An aluminium rotor turning at 56,000 rpm in a vacuum pump needs a part that centres it on its steel shaft, and keeps it centred when the joint is 80 K warmer than at assembly. Heights run upward from the bearing's inner ring, 15 mm outside: the part fits a 10.007 mm journal and the rotor's 16.025 mm nose, whose flat end stands 4 mm up, while a nut squeezes nose, part and ring together with about 7 kN. A fixed cover with a 21 mm hole surrounds it up to 3 mm, the rotor's lowest disc lies 8 mm up, the gas is dry at up to 4 mbar, and 1,000 are needed a year.

Aluminium grows more than steel, so the steel goes outside. At 80 K the nose tightens in its cup by 16 × 80 × 13e-6 = 0.017 mm, where an aluminium bore on a steel shaft would loosen.

The cup is turned from 420 stainless steel and ground. Its 9.99 mm and 16 mm bores and its floor are ground in one chucking, because any error between them shifts or tilts the rotor. As drawn, the journal is 0.017 mm tight and the nose 0.025 mm. A relief 0.2 mm deep and 0.8 mm high clears the corner, so the nose sits flat on the 4 mm floor.

The lower end tapers from 20 to 15 mm and touches only the bearing's inner ring, at 7,000 / (π × (7.5² − 5²)) = 71 MPa. The 20 mm outside leaves a 2 mm wall round the nose and 0.5 mm to the cover. The 7.5 mm height leaves 0.5 mm under the disc.

The part in CadQuery (millimetres):

```python
"""Centring cup."""

import cadquery as cq

EDGE = 0.5
LEAD_IN = 0.3
BEARING_BORE = 10
INNER_RING_D = 15
NOSE_D, CUP_R, CUP_H, CUP_FLOOR, CUP_RELIEF_W = 16, 10, 7.5, 4, 0.8
CUP_FIT = 0.01
UNDERCUT_H = 0.2

CUP_BORE_R = (BEARING_BORE - CUP_FIT) / 2
CUP_OUTSIDE = [(INNER_RING_D / 2, 0), (CUP_R, EDGE), (CUP_R, CUP_H)]

r = NOSE_D / 2
cup = (
    cq.Workplane("XZ")
    .polyline([*CUP_OUTSIDE, (r + LEAD_IN, CUP_H), (r, CUP_H - LEAD_IN), (r, CUP_FLOOR), (CUP_BORE_R, CUP_FLOOR), (CUP_BORE_R, 0)])
    .close()
    .revolve(360, (0, 0, 0), (0, 1, 0))
)
undercut = cq.Workplane("XY", origin=(0, 0, CUP_FLOOR)).circle(r + UNDERCUT_H).extrude(CUP_RELIEF_W)

result = cup.cut(undercut)
```
